Two cabinet frames stand side by side and are rolled about as one machine. This part ties them together at four places, which makes 48 a year.

At each place two aluminium frame members lie against each other, their faces level. Each face is 50 mm wide and has a slot along its middle, 8.2 mm wide and 12.2 mm deep, that takes M6 slot nuts. Measured from the joint between the members, the slots' centre lines are 25 mm to either side.

If one frame catches on a threshold while two people push the other, a single tie may see 500 N of pull. The part must also hold the two faces flush. It is fitted from one side, indoors.

A flat plate across both faces pulls them level as its screws are tightened, so it needs no bend. It is 90 x 40 x 5 mm, which leaves 5 mm of each member's face free at the outer edges. Two 6.6 mm holes, 50 mm apart, sit over the slots.

At a hole the section is (40 − 6.6) × 5 = 167 mm², so 500 N makes 3 MPa. Strength doesn't set the thickness. Through 5 mm an M6 x 16 screw ends 11 mm below the face, clear of the slot's floor at 12.2 mm; a 3 mm plate would need a shorter screw.

Laser-cut S235 needs no second operation apart from zinc plating against rust.

The part in CadQuery (millimetres):

```python
"""Joining plate."""

import cadquery as cq

CLEAR = {3: 3.4, 4: 4.5, 5: 5.5, 6: 6.6, 8: 9}  # ISO 273 clearance holes
PROFILE = 50
JOINER = (90, 40, 5)


def span(size):
    return -size / 2, size / 2


def make_joining_plate():
    return (
        cq.Workplane("XY")
        .box(*JOINER, centered=(True, True, False))
        .edges("|Z")
        .fillet(5)
        .faces(">Z")
        .workplane(origin=(0, 0, JOINER[2]))
        .pushPoints([(x, 0) for x in span(PROFILE)])
        .hole(CLEAR[6])
    )


result = make_joining_plate()
```
